On top of a servo motor sits its drive, in a box that must shield it, cool it and lift off as a unit. x is sideways from the shaft axis, y rearward from the mounting face, z up from the axis.

- Motor deck at z 35: M4 threads at x ±25, y 54 and 137; 3 mm dowels at x ±25, y 85, standing up 4. A 2 mm gasket lies between, to be squeezed to 1.6.
- Lead openings: 20 x 12 at (0, 117); 26 x 14 at (-2, 150), for a grommet that grips 3.1.
- Power board: underside at z 46.5, M3 at x ±25.8, y 62 and 96.
- Power module: 36 x 22.7 at y 94, cooling face at z 41.9 on a 0.4 pad; M3 at x ±15.5.
- Lid: joint at z 51, M4 at x ±28.3, y 37 and 149; spigot 1 deep, gasket 0.8 when squeezed.
- Earth terminal: M4 at (-8, 165), z 48.
- Room: 78 wide, y 15 to 185. IP54. 6,000 a year.

Heat, screening and 6,000 pieces a year point to die-cast A380. The box is 70 wide and 146 long, with a 3.1 floor and walls 4.6 thick at the joint, drafted 2° inside.

It stands on four feet, 1.6 high, that meet the deck metal to metal. They fix the height and earth the box, and the gasket is squeezed by a fifth, however hard the screws are pulled.

The module sits on a pad of metal raised 1.8 above the floor, so only that face needs milling. Board posts are 7 wide and run into the side walls. Their M3 holes end 2.4 above the underside.

The rim has a rebate 1.8 deep: 1 for the lid's spigot and 0.8 for its gasket. The feet are faced first; rim, seats and holes then follow in one holding, so their heights agree.

CAD program (CadQuery, mm):

```python
"""Drive box."""

import math
import cadquery as cq

FLANGE = 70
DRAFT_OUT, DRAFT_IN = 1.5, 2
DOWEL_HOLE = 3.2
PITCH = {3: 0.5, 4: 0.7}
CLEAR = {3: 3.4, 4: 4.5}
M4_THREAD, M4_DRILL = 9, 10.5  # blind holes: length of thread, depth of drill; this box takes 1.5 off both
SHORT_THREAD, SHORT_DRILL = 6, 7  # M3, over a wall that must stay tight
DECK_Z = FLANGE / 2
WINDOWS = [(0, 117, 20, 12), (-2, 150, 26, 14)]  # motor leads, socket leads: x, y, wide, long
WINDOW_R = 3
BOX_SCREW_X = 25
BOX_SCREWS = [(side * BOX_SCREW_X, y) for y in (54, 137) for side in (-1, 1)]  # all clear of the boards, so that the drive comes off whole
BOX_DOWELS = [(side * BOX_SCREW_X, 85) for side in (-1, 1)]
BOSS_D = 9
BODY_END = 175
BOX_Y, BOX_R = 29, 3.5
BOX_Z = 36.6
BOX_SEAM = 51
BAND_Z, PILLAR_Z, STEP_IN, NOSE_HALF = 47.5, 41, 1.5, 23
PILLAR_FRONT, PILLAR_REAR = 38, 156
FLOOR_T, ROOM_HALF, BOX_WALL = 3.1, 30.4, 4.6
FLOOR_Z = BOX_Z + FLOOR_T
LIP_W = 1.3
REBATE = 1.8
LID_SCREW_X, LID_SCREWS_Y, LID_BOSS = 28.3, (37, 149), 4.8
LID_SCREWS = [(x, y) for y in LID_SCREWS_Y for x in (-LID_SCREW_X, LID_SCREW_X)]
FOOT_D = 7
SEAT, SEAT_Z = (36.8, 20), 41.5  # under the power module
POSTS, POST_D = [(x, y) for y in (62, 96) for x in (-25.8, 25.8)], 7
EARTH_SPOT, EARTH_Z = (-8, 165), 48
POWER_Z = 46.5
MODULE_Y = 94
MODULE_HOLES = 31
MODULE_SCREWS = [(side * MODULE_HOLES / 2, MODULE_Y) for side in (-1, 1)]


def tan(degrees):
    return math.tan(math.radians(degrees))


def level(z):
    return cq.Workplane("XY", origin=(0, 0, z))


def oblong(half, y0, y1, radius, x=0):
    return (
        cq.Sketch()
        .push([(x, (y0 + y1) / 2)])
        .rect(2 * half, y1 - y0)
        .reset()
        .vertices()
        .fillet(radius)
    )


def drafted(sketch, z, length, draft=0, edge=0):
    """A prism on an outline, up from z (or down), that narrows by the draft angle; edge rounds its far end."""
    prism = level(z).placeSketch(sketch).extrude(length, taper=draft)
    if edge:
        prism = prism.faces(">Z" if length > 0 else "<Z").edges().fillet(edge)
    return prism


def blind_hole(diameter, depth, tap_depth):
    """A drilled hole from z = 0 downward, with the drill's point; a thread is drawn at its major diameter."""
    drill = diameter - PITCH[diameter]
    return (
        cq.Workplane("XZ")
        .polyline([
            (0, 0),
            (diameter / 2, 0),
            (diameter / 2, -tap_depth),
            (drill / 2, -tap_depth),
            (drill / 2, -depth),
            (0, -depth - drill / 2 * tan(20)),
        ])
        .close()
        .revolve(360, (0, 0, 0), (0, 1, 0))
    )


def room_outline(inset=0):
    """Inside of the box at its seam, round the bosses of the lid screws."""
    wall, boss, half = ROOM_HALF - inset, LID_SCREW_X - LID_BOSS - inset, LID_BOSS + inset
    front, rear = LID_SCREWS_Y
    right = [
        (boss, BOX_Y + BOX_WALL + inset),
        (boss, front + half),
        (wall, front + half),
        (wall, rear - half),
        (boss, rear - half),
        (boss, rear + half),
        (wall, rear + half),
        (wall, BODY_END - BOX_WALL - inset),
    ]
    left = [(-x, y) for x, y in reversed(right)]
    return (
        cq.Sketch()
        .polygon(right + left + right[:1])
        .vertices("not (>X or <X or <Y)")
        .fillet(4)
        .reset()
        .vertices(">X or <X or <Y")
        .fillet(2)
    )


def box_outline(inset=0):
    return oblong(FLANGE / 2 - inset, BOX_Y + inset, BODY_END - inset, max(BOX_R - inset, 1.5))


def box_body():
    """The drive box as cast."""
    body = drafted(box_outline(), BOX_SEAM, PILLAR_Z - BOX_SEAM, DRAFT_OUT, 1)
    for way in (-1, 1):
        flank = oblong(3, PILLAR_FRONT, PILLAR_REAR, 1, x=way * FLANGE / 2)
        body = body.cut(drafted(flank, PILLAR_Z, BAND_Z - PILLAR_Z, DRAFT_IN))
    body = body.union(drafted(box_outline(STEP_IN), BOX_SEAM, BOX_Z - BOX_SEAM, DRAFT_OUT, 1))
    body = body.union(drafted(oblong(NOSE_HALF, BOX_Y, BOX_Y + 10, 2), BOX_SEAM, BOX_Z - BOX_SEAM, DRAFT_OUT))
    body = body.cut(drafted(room_outline(-tan(DRAFT_IN)), BOX_SEAM + 1, FLOOR_Z - BOX_SEAM - 1, DRAFT_IN, 1))

    seat = oblong(SEAT[0] / 2, MODULE_Y - SEAT[1] / 2, MODULE_Y + SEAT[1] / 2, 2)
    body = body.union(drafted(seat, FLOOR_Z, SEAT_Z - FLOOR_Z, 5))
    for x, y in POSTS:  # each post runs into the wall beside it
        post = oblong(POST_D / 2 + 1.5, y - POST_D / 2, y + POST_D / 2, 3, x=x + math.copysign(1.5, x))
        body = body.union(drafted(post, FLOOR_Z, POWER_Z - FLOOR_Z, 3))
    boss = oblong(BOSS_D / 2, EARTH_SPOT[1] - BOSS_D / 2, BODY_END - 2.5, 3, x=EARTH_SPOT[0])
    body = body.union(drafted(boss, FLOOR_Z, EARTH_Z - FLOOR_Z, 3))

    feet = level(BOX_Z).pushPoints(BOX_SCREWS).circle(FOOT_D / 2).extrude(DECK_Z - BOX_Z, taper=5)
    body = body.union(feet)
    for x, y, wide, long in WINDOWS:
        window = oblong(wide / 2, y - long / 2, y + long / 2, WINDOW_R, x=x)
        body = body.cut(drafted(window, FLOOR_Z, -FLOOR_T, 5))
    return body


land = BOX_SEAM - REBATE
box = box_body().cut(drafted(box_outline(LIP_W), BOX_SEAM, -REBATE))

m4_hole = blind_hole(4, M4_DRILL - 1.5, M4_THREAD - 1.5)
for x, y in LID_SCREWS:
    box = box.cut(m4_hole.translate((x, y, land)))
box = box.cut(m4_hole.translate((*EARTH_SPOT, EARTH_Z)))

m3_hole = blind_hole(3, SHORT_DRILL, SHORT_THREAD)
for x, y in POSTS:
    box = box.cut(m3_hole.translate((x, y, POWER_Z)))

for spots, diameter in ((BOX_SCREWS, CLEAR[4]), (BOX_DOWELS, DOWEL_HOLE), (MODULE_SCREWS, 3)):
    box = box.cut(level(DECK_Z).pushPoints(spots).circle(diameter / 2).extrude(SEAT_Z - DECK_Z))

result = box
```
